- This worm wheel turns a milling head about its tilt axis, 90 degrees each way, and holds it while its clamps are loose.
- Datum: the joint face between head and adapter; distances run back from it, along the tilt axis.
- It is fixed to the flat end of the head's cast-iron spigot, 88 across, at 28 mm.
- Worm: steel, single start, right-hand, module 2, pitch diameter 24. Its axis crosses at 40 mm, 52 from the tilt axis.
- Room: a bore 88 across that ends at 50 mm.
- Load: with the head level, 105 kg acts about 0.24 m from the axis, so about 250 N m.
- It turns only by spanner, a few times a week, with grease and some coolant about.
- 300 a year.

A centre distance of 52 with a 24 mm worm leaves a pitch diameter of 80, so 40 teeth of module 2. The tips reach 84 across, 2 mm clear of the bore all round.

The head's 250 N m puts 250 / 0.040 = 6,250 N on the teeth. A plain helical wheel would touch the worm at a point. I throat the 16 mm face so that the teeth wrap the thread, and harden them. I estimate up to 1,150 N/mm2 on the flanks, still to be tested. That calls for 42CrMo4 rather than bronze. The blank is turned from bar and the teeth are milled.

A 66 mm hub stands 4 mm proud toward the spigot and sets the teeth over the worm.

Three M8 screws clamp the wheel, with their heads sunk inside its face. Three 8 mm dowels at 22 radius take the moment: 250 / 0.022 / 3 = 3,800 N each. They also take the push of the worm on the teeth, 6,250 / cos 20° = 6,650 N, or 2,200 N each. Where the two add up, a dowel bears 6,000 N, or 120 N/mm2 in shear, which plain steel stands. Their holes are reamed to 8.03, so the wheel slides on. A 16 mm bore runs through the middle.

The model, in build123d:

```python
"""Tilt wheel. Throated and hardened: the head's 253 N m at 90 degrees press its flanks with 1150 N/mm2 at most.

The origin is the middle of the teeth on the tilt axis, 40 mm back from the joint face; z points back, away from the head."""

import math
from typing import NamedTuple
from build123d import *

Y = Vector(0, 1, 0)
Z = Vector(0, 0, 1)
NOD_Y = -115
HEAD_Z = 1562
FLOOR = Location()
RAM = Pos(0, NOD_Y, HEAD_Z)
ADD = Mode.ADD
CUT = Mode.SUBTRACT


def polar(r, angle):
    return r * math.cos(math.radians(angle)), r * math.sin(math.radians(angle))


def facing(at, way, across=None):
    """A place whose z points along way, and whose x points across."""
    return Plane(origin=at, z_dir=way, x_dir=across).location


def way_of(place):
    return Plane(place).z_dir


def ring_of(count, r, z=0, start=0):
    return [Rot(0, 0, start + 360 * k / count) * Pos(r, 0, z) for k in range(count)]


def square_to(axis, w):
    return {"X": Plane.YZ.offset(w), "Y": Plane.XZ.offset(-w), "Z": Plane.XY.offset(w)}[axis]


def outline(points, plane=Plane.XY):
    """A closed sketch through corners (u, v) or (u, v, radius)."""
    with BuildSketch(plane) as sketch:
        Polygon(*[p[:2] for p in points], align=None)
        for u, v, radius in (p for p in points if len(p) > 2 and p[2]):
            fillet(sketch.vertices().sort_by_distance((u, v, 0))[0], radius)
    return sketch.sketch


def rod(axis, d, start, end, at=(0, 0), mode=ADD):
    with Locations(square_to(axis, (start + end) / 2).location * Pos(*at)):
        Cylinder(d / 2, abs(end - start), mode=mode)


def bore(axis, d, start, end, at=(0, 0)):
    rod(axis, d, start, end, at, CUT)


def rods(places, d, start, end, mode=ADD):
    """A cylinder along the z of each place."""
    with Locations(*[p * Pos(0, 0, (start + end) / 2) for p in places]):
        Cylinder(d / 2, abs(end - start), mode=mode)


def turned(points, place=FLOOR, mode=ADD):
    """A profile of (radius, z) revolved about the z of a place."""
    plane = Plane(place * Plane.XZ.location)
    revolve(outline(points, plane), Axis(place.position, way_of(place)), mode=mode)


CLEAR = {3: 3.4, 4: 4.5, 5: 5.5, 6: 6.6, 8: 9, 10: 11, 12: 13.5, 16: 17.5}
FLATS = {3: 5.5, 4: 7, 5: 8, 6: 10, 8: 13, 10: 16, 12: 18, 16: 24}
CAP_HEAD = {**FLATS, 5: 8.5}
CAP = "ISO4762"
SUNK = "ISO10642"
HEX = "ISO4017"
PAN = "large pan head screw DIN 921"


class Screws(NamedTuple):
    """Like screws. Each place is the middle of the face under a head, in the product's frame."""
    kind: str
    d: int
    length: float
    places: list

    def within(self, frame):
        return [frame.inverse() * p for p in self.places]


def clear(screws, frame, sink=0):
    """Clearance holes in the piece that lies at frame; sink is the room over the head's seat."""
    places, d = screws.within(frame), screws.d
    rods(places, CLEAR[d], -screws.length, 1, CUT)
    if screws.kind == SUNK:
        for p in places:
            turned([(0, -1.12 * d), (1.12 * d, 0), (1.12 * d, 1), (0, 1)], p, CUT)
    if sink:
        rods(places, {CAP: CAP_HEAD[d] + 1.5, PAN: 2.5 * d + 1, HEX: 2.5 * d}[screws.kind], 0, sink, CUT)


PRESSURE = math.radians(20)


def toothed(side, teeth, plane, turn=0, other=None):
    """other is the counter-clockwise side of a tooth, if the two differ."""
    edges = []
    for k in range(teeth):
        middle = turn + 360 * k / teeth
        up, down = [polar(r, middle - a) for r, a in side], [polar(r, middle + a) for r, a in reversed(other or side)]
        onward = polar(side[0][0], middle + 360 / teeth - side[0][1])
        edges += [Edge.make_line(*up[:2]), Edge.make_three_point_arc(*up[1:]), Edge.make_line(up[3], down[0]),
                  Edge.make_three_point_arc(*down[:3]), Edge.make_line(*down[2:]), Edge.make_line(down[3], onward)]
    return plane * Face(Wire(edges))


class WormSet(NamedTuple):
    """A single-start right-hand worm of pitch diameter d, and its helical wheel."""
    module: float
    teeth: int
    d: float
    length: float
    face: float

    @property
    def apart(self):
        return (self.module * self.teeth + self.d) / 2


THROAT_PLAY = 0.08  # comes off each flank of a throated wheel


def throat_flank(gears, z, side):
    """(radius, half angle of the tooth) at four radii from root to tip, for one side of the tooth that the worm's thread leaves at z from the middle of a throated wheel."""
    module, pitch, reach = gears.module, gears.module * gears.teeth / 2, gears.d / 2 + 1.25 * gears.module
    root, tip = gears.apart - math.sqrt(reach ** 2 - z ** 2), pitch + module

    def room(r, turn):
        toward, along = polar(r, turn)
        depth, helix = math.hypot(gears.apart - toward, z), module / 2 * math.atan2(z, gears.apart - toward)
        gap = math.pi / 4 * module - THROAT_PLAY + (depth - gears.d / 2) * math.tan(PRESSURE)
        return gap + side * (helix + pitch * math.radians(turn) - along) if depth < reach + 0.001 else math.inf

    radii = [root + share * (tip - root) for share in (0, 0.3, 0.65, 1)]
    return [(r, math.degrees(min(room(r, k / 2) for k in range(-80, 81)) / pitch)) for r in radii]


def throat_section(gears, z):
    return toothed(throat_flank(gears, z, -1), gears.teeth, Plane.XY.offset(z), other=throat_flank(gears, z, 1))


ADAPTER_FACE = -142
SPIGOT_L = 28
TILT_GEARS = WormSet(2, 40, 24, 36, 16)
TILT_PLANE = -102
TILT_WHEEL = RAM * facing((0, TILT_PLANE, 0), Y, Z)
TILT_WHEEL_SCREWS = Screws(CAP, 8, 25, [TILT_WHEEL * p for p in ring_of(3, 22, -0.5)])
TILT_DOWEL, TILT_DOWELS = (8, 24), [TILT_WHEEL * p for p in ring_of(3, 22, ADAPTER_FACE + SPIGOT_L - TILT_PLANE, 60)]
TILT_DOWEL_HOLE = 8.03  # the reamer for the wheel, which slides onto them

with BuildPart() as wheel:
    loft([throat_section(TILT_GEARS, k * TILT_GEARS.face / 4) for k in range(-2, 3)])
    rod("Z", 66, ADAPTER_FACE + SPIGOT_L - TILT_PLANE, 0)
    bore("Z", 16, -20, 20)
    clear(TILT_WHEEL_SCREWS, TILT_WHEEL, sink=10)
    rods([TILT_WHEEL.inverse() * p for p in TILT_DOWELS], TILT_DOWEL_HOLE, 0, TILT_DOWEL[1], CUT)

result = wheel.part
```
